A drone's landing leg stands square on a skid. Two of this part, one from each side, hold the tubes together. Origin: on the skid's axis, under the leg; z up the leg, y along the skid, x across both; mm.

- Both tubes: aluminium, 20 outside, 1 wall. The leg starts at z = 11.
- Both have cross holes of 5.2 along x: the skid at z = 0, the leg at z = 30.
- The pair comes apart with hand tools, to change a leg.
- Along the skid, a foam sleeve starts 27 from the origin.
- A hard landing pushes 387 N up the leg's axis and 141 N across it, along x.
- The tubes may not turn or slide.
- Mud, stubble, chemicals, hosing.
- Used eight times per drone: 8,000 a year.

Friction alone shouldn't hold a leg that lands in mud, so each half has two pegs, 5 mm across, that enter the tubes' cross holes. The leg never rests on the skid; its 387 N goes through two pegs, one from each half, at 387 / (2 x 19.6) = 10 MPa in shear. Glass-filled nylon takes that, and moulding makes the pegs part of the clamp.

The part is its own partner: turned by half a turn about the leg, it fits itself, so one mould does for the pair.

Each half stops 0.4 mm short of the middle plane. Two M4 bolts therefore squeeze the tubes before the halves can touch. They also take the 141 N across, and sit at y = ±17, z = 17, in the corners between leg and skid. A 3 mm web ties the two barrels together. The part is 50 mm long and reaches up to z = 42, where a bead thickens the rim.

The model, in CadQuery:

```python
"""Tee half. Half of a tee clamp: the leg runs along z, the skid along y; a peg enters each tube."""

import math
import cadquery as cq

PEG_D = 5
GEAR_D = 20
TEE_D, TEE_HALF, TEE_H, TEE_GAP, TEE_BOLT, TEE_BOSS_H, TEE_PEG = 26, 25, 42, 0.4, 17, 7, 30
TEE_BEAD = (28, 5)
CLEAR = {3: 3.4, 4: 4.5}


def tan(degrees):
    return math.tan(math.radians(degrees))


def peg(d, x0, x1, taper, y, z):
    """A round post along x, d across at x0, that narrows toward x1."""
    length = abs(x1 - x0)
    direction = cq.Vector(math.copysign(1, x1 - x0), 0, 0)
    return cq.Workplane(
        obj=cq.Solid.makeCone(d / 2, d / 2 - length * tan(taper), length, cq.Vector(x0, y, z), direction)
    )


# skid and leg, with the bead at the leg's end
skid = cq.Workplane("XZ").circle((TEE_D + 0.6) / 2).extrude(TEE_HALF, both=True)
leg = (
    cq.Workplane("XZ")
    .polyline([
        (0, 0),
        (TEE_D / 2, 0),
        (TEE_D / 2, TEE_H - TEE_BEAD[1] - 1),
        (TEE_BEAD[0] / 2, TEE_H - TEE_BEAD[1]),
        (TEE_BEAD[0] / 2, TEE_H),
        (0, TEE_H),
    ])
    .close()
    .revolve(360, (0, 0), (0, 1))
)

# the half beyond the parting gap, with drafted ends
half = (
    cq.Workplane("YZ")
    .workplane(offset=TEE_GAP)
    .rect(2 * TEE_HALF, 2 * TEE_H)
    .extrude(TEE_D - TEE_GAP, taper=1.5)
)
body = skid.union(leg).intersect(half)

# flange
flange = (
    cq.Workplane("YZ")
    .workplane(offset=TEE_GAP)
    .polyline([
        (TEE_HALF - 1, 5),
        (TEE_HALF - 1, 19),
        (12, TEE_H - 4),
        (-12, TEE_H - 4),
        (-(TEE_HALF - 1), 19),
        (-(TEE_HALF - 1), 5),
    ])
    .close()
    .extrude(3, taper=2)
)
body = body.union(flange)

# bolt bosses
for y in (-TEE_BOLT, TEE_BOLT):
    body = body.union(peg(11, TEE_GAP, TEE_BOSS_H, 2, y, TEE_BOLT))
    body = body.cut(peg(CLEAR[4] + 0.2, TEE_GAP, TEE_BOSS_H, 1, y, TEE_BOLT))

# tube bores
body = body.cut(cq.Workplane("XZ").circle(GEAR_D / 2).extrude(2 * TEE_H, both=True))
body = body.cut(cq.Workplane("XY").circle(GEAR_D / 2).extrude(2 * TEE_H))

# pegs that enter the tubes
for z in (0, TEE_PEG):
    body = body.union(peg(PEG_D, GEAR_D / 2 + 0.5, GEAR_D / 2 - 2, 3, 0, z))

result = body
```
